- Outer surface of the starboard half of a 1.2 m robot sailboat, keel included. It also holds the shape while 0.8 mm of glass and epoxy is laid inside by hand; that laminate then carries the loads.
- Datum: stem head at the deck's top; stations run aft, and the deck slopes down 3 degrees aft against the waterline.
- Meets the port half on the centre plane, the deck's underside at 3.5 mm down, and a flat transom whose fore face is at station 1198.
- A rudder tube, 14 mm across and normal to the deck, leaves through the bottom at station 1115.
- Both halves together float 16 kg, with a draft under 500 mm, and hold 1.33 litres of ballast in the keel's foot.
- Half breadth up to 200 mm.
- Sea water, sun, knocks against pontoons.
- 10 a year; no metal moulds, little fairing.

Since the laminate takes the load, this piece only has to be smooth, true and cheap to repeat. I form it from ASA over a plug, 0.5 mm thick, and paint it. It serves as the mould for the glass and stays on as the surface. But off the plug it is too limp to hold the shape alone: the keel's side is curved to a radius of about 700 mm, and with ASA at 2000 MPa a 10 N push of the roller dents it by at least 0.41 x 10 x 700 / (2000 x 0.5²) = 5.7 mm. So before any glass is laid, I cast a stiff plaster bed, once, over a waxed skin that is still on the plug; each skin then lies in that bed, backed all over, until its laminate has cured. The bed is a tool and stays in the workshop, so the model below has only the skin.

The split on the centre plane decides the shape: the hull's outline only shrinks outward from there, so the half lifts off sideways with no undercut, keel and all. It is widest at station 790, about 175 mm from the centre. The keel is some 32 to 35 mm deep on this side and about 350 mm long near its foot, which gives the ballast its room low down.

The edges leave room for glue: 0.05 mm at the centre plane, 0.1 mm under the deck and 0.1 mm ahead of the transom. A half-round notch, 14.2 mm across, clears the rudder tube.

CAD program (FreeCAD, mm):

```python
"""Hull starboard."""

import FreeCAD as App
import Part
from FreeCAD import Vector

LOA, DEPTH = 1200, 600
DECK_SLOPE = 3  # the deck falls aft; the waterline is level, 410 above the keel's foot
AFLOAT = App.Placement(Vector(0, 0, DEPTH), App.Rotation(Vector(0, 1, 0), DECK_SLOPE))
DECK_CORE, DECK_SKIN = 3, 0.25  # plywood, with 200 g/m2 glass cloth in epoxy on each face
DECK_T = DECK_CORE + 2 * DECK_SKIN
SKIN = 0.5  # too limp alone: it lies in a plaster bed until the laminate inside has cured
TRANSOM_T = 2
GLUE = 0.1  # bond line
LAP = 5  # the lines run so far past the centre plane, where each half is trimmed
LINES = [
    (625, -22, 790, 1715, 178, 0.29),
    (560, 8, 790, 1715, 175, 0.29),
    (505, 34, 790, 1680, 172, 0.29),
    (462, 55, 780, 1560, 164, 0.29),
    (430, 70, 755, 1370, 150, 0.30),
    (406, 82, 720, 1195, 133, 0.31),
    (385, 93, 685, 1095, 111, 0.30),
    (365, 124, 650, 1012, 85, 0.28),
    (345, 190, 605, 940, 61, 0.22),
    (320, 262, 565, 888, 45, 0.13),
    (285, 314, 545, 864, 38, 0.05),
    (235, 354, 552, 856, 35, 0.01),
    (170, 397, 572, 856, 34, 0),
    (105, 440, 600, 856, 33, 0),
    (55, 473, 622, 856, 32, 0),
    (22, 494, 636, 856, 31, 0),
    (6, 506, 644, 856, 23, 0),
    (0.7, 511, 647, 856, 9, 0),
    (-0.4, 514, 649, 856, -4, 0),
]
RUDDER_X = 1115
RUDDER_TUBE_D = 14


def faired(rows, v):
    """The row at v on a fair curve that the rows steer."""
    k = min(max(int(v), 0), len(rows) - 2)
    t = v - k
    before = rows[k - 1] if k else [2 * a - b for a, b in zip(rows[0], rows[1])]
    after = rows[k + 2] if k + 2 < len(rows) else [2 * a - b for a, b in zip(rows[-1], rows[-2])]
    weights = ((1 - t) ** 3 / 6, (3 * t**3 - 6 * t * t + 4) / 6, (-3 * t**3 + 3 * t * t + 3 * t + 1) / 6, t**3 / 6)
    return [sum(w * x for w, x in zip(weights, column)) for column in zip(before, rows[k], rows[k + 1], after)]


def hull_point(u, v):
    """The skin on level line v, from u = 0 at its fore end to 1 at its aft end."""
    z, fore, widest, aft, half, entry = faired(LINES, v)
    run = (8 * (widest - fore) / (aft - fore) - 1) / 3 - entry
    along = 3 * entry * u * (1 - u) ** 2 + 3 * run * u * u * (1 - u) + u**3
    return Vector(fore + (aft - fore) * along, 4 * (half + LAP) * u * (1 - u) - LAP, z)


def under_skin(u, v, depth):
    p, step = hull_point(u, v), 0.001
    normal = (hull_point(u + step, v) - p).cross(hull_point(u, v + step) - p).normalize()
    return p - normal * depth


def hull_body(depth):
    """The starboard half of the hull as a solid, that far under its skin, before it is trimmed."""
    last, sections = len(LINES) - 1, []
    for level in range(3 * last + 1):
        points = [under_skin(k / 14, level / 3, depth) for k in range(15)]
        if level in (0, 3 * last):
            points = [Vector(p.x, p.y, points[7].z) for p in points]
        a, b = points[0], points[-1]
        back = [b, Vector(b.x + 4 * LAP, -4 * LAP, b.z), Vector(a.x - 4 * LAP, -4 * LAP, a.z), a]
        curve = Part.BSplineCurve()
        curve.interpolate(Points=points, Parameters=[float(k) for k in range(15)])
        sections.append(Part.Wire([curve.toShape(), *(Part.makeLine(p, q) for p, q in zip(back, back[1:]))]))
    body = Part.makeLoft(sections, True, False, False, 8)
    return body.transformed(AFLOAT.inverse().toMatrix())


def hull_layer(outer, inner):
    """The starboard half of the hull between two depths under its skin."""
    trim = Part.makeBox(
        50 + LOA - TRANSOM_T - GLUE, 200, DEPTH, Vector(-50, GLUE / 2, -DECK_T - GLUE - DEPTH)
    )
    rudder_tube = Part.makeCylinder(RUDDER_TUBE_D / 2 + GLUE, 200, Vector(RUDDER_X, 0, -200))
    return hull_body(outer).common(trim).cut(hull_body(inner)).cut(rudder_tube)


result = hull_layer(0, SKIN)
Part.show(result)
```
